- Passes the drive from a small gear to the output gear of a cleaning roller.
- Datum: a fixed steel pin, 2 mm across.
- Driving gear: 12 teeth, module 0.5, 20°, profile shift +0.4, its axis 14.5 mm away.
- Driven gear: 32 teeth, same module and shift, 19.5 mm away on the opposite side.
- Both neighbours are nylon.
- Bosses leave 3.3 mm of room along the pin.
- The output takes 0.06 N m at 1,100 rpm, and 0.12 N m when it jams.
- Greased for life, in a closed case. It must be easy to drop over the pin in assembly.
- 100,000 pieces a year.

The centre distances settle the teeth. At module 0.5, 14.5 mm asks for 58 teeth in the pair and 19.5 mm for 78, so this gear has 46. Its profile shift is −0.4, which balances the +0.4 of both neighbours and keeps the distances standard.

Acetal runs well against nylon and is moulded to size, with no cutting of teeth. The gear is 3 mm wide and has 0.3 mm of end play between the bosses.

In a jam each mesh carries 0.12 N m / 8 mm = 15 N. The two neighbours lie on opposite sides, so both forces push the same way and the pin takes 30 N. Over 2.65 mm of bore that is 5.7 MPa, for moments only; at normal load it is half.

The bore has 0.12 mm of clearance. A chamfer of 0.35 mm at one end leads it over the pin. The body is a plain disc, as it is only 3 mm thick.

The part in build123d (millimetres):

```python
"""Idler. The pin's axis is Z, and z = 0 is the outside of the case's floor: the gear lies from z = 4.8 to 7.8."""

from functools import cache
from math import acos, cos, degrees, radians, sin, tan
from build123d import *

def polar(r, angle, about=(0, 0)):
    return about[0] + r * cos(radians(angle)), about[1] + r * sin(radians(angle))


SIDES = (1, -1)  # left, right
RIB_DRAFT = 0.6
SHIFT, BACKLASH, PIN_D = 0.4, 0.16, 2
FINE = 0.5
IDLER_Z = 46
LAYERS = ((2, 4.5), (4.8, 7.8), (8.1, 12.5))  # heights of the layers of gears in all the cleaner's drives; this gear fills the second, and its own case has no third
CASE_W = 14.5
LEAD_IN = 0.35


def outline(*corners):
    """A closed outline through (x, y) or (x, y, corner radius)."""
    with BuildSketch() as sketch:
        with BuildLine():
            Polyline(*[c[:2] for c in corners], close=True)
        make_face()
        for x, y, radius in (c for c in corners if len(c) > 2 and c[2]):
            fillet(sketch.vertices().sort_by_distance((x, y, 0))[0], radius)
    return sketch.sketch


def prism(sketch, z0, z1, lean=RIB_DRAFT):
    """The sketch, true at z0, extruded to z1; its sides lean in by the draft, or out if that is negative."""
    solids = []
    for face in sketch.faces():
        with BuildPart() as feature:
            extrude(Pos(0, 0, z0) * face, amount=abs(z1 - z0), dir=(0, 0, z1 - z0))
            if lean:
                sides = [f for f in feature.faces() if abs(f.normal_at().Z) < 0.5]
                draft(sides, Plane((0, 0, z0), z_dir=(0, 0, z1 - z0)), lean)
        solids += feature.solids()
    return Part(solids)


def turned(*profile, at=(0, 0)):
    """A profile in (r, z), revolved about an upright axis."""
    with BuildPart() as feature:
        revolve(Plane.XZ * outline(*profile), Axis.Z)
    return Pos(*at) * feature.part


def led_in(d, mouth, floor, at=(0, 0)):
    """A hole with a chamfer at its mouth."""
    neck = mouth + (LEAD_IN if floor > mouth else -LEAD_IN)
    return turned((0, mouth), (d / 2 + LEAD_IN, mouth), (d / 2, neck), (d / 2, floor), (0, floor), at=at)


def cut(*features):
    add([solid for feature in features for solid in feature.solids()], mode=Mode.SUBTRACT)


def teeth(module, count, shift):
    """An involute spur gear of 20 degrees, with a tooth on +X."""
    pitch_r = module * count / 2
    base_r, tip_r, root_r = pitch_r * cos(radians(20)), pitch_r + module * (0.95 + shift), pitch_r - module * (1.25 - shift)
    involute = lambda r: degrees(tan(a := acos(min(base_r / r, 1))) - a)
    half = lambda r: 90 / count + degrees(module * (shift * tan(radians(20)) - BACKLASH / 4) / pitch_r) + involute(pitch_r) - involute(r)
    foot_r = max(base_r, root_r)
    flank = [(r, half(r)) for r in (foot_r, (foot_r + tip_r) / 2, tip_r)]
    edges = []
    for k in range(count):
        at = 360 * k / count
        for side in SIDES:
            edges.append(Edge.make_three_point_arc(*(polar(r, at + side * a) for r, a in flank)))
            if foot_r > root_r:
                edges.append(Edge.make_line(polar(root_r, at + side * half(foot_r)), polar(foot_r, at + side * half(foot_r))))
        edges.append(Edge.make_line(polar(tip_r, at - half(tip_r)), polar(tip_r, at + half(tip_r))))
        edges.append(Edge.make_line(polar(root_r, at + half(foot_r)), polar(root_r, at + 360 / count - half(foot_r))))
    return Sketch([Face(Wire(edges))])


@cache
def make_idler():
    with BuildPart() as gear:
        add(prism(teeth(FINE, IDLER_Z, -SHIFT), *LAYERS[1], 0))
        cut(led_in(PIN_D + 0.12, LAYERS[1][0], CASE_W))
    return gear.part


result = make_idler()
```
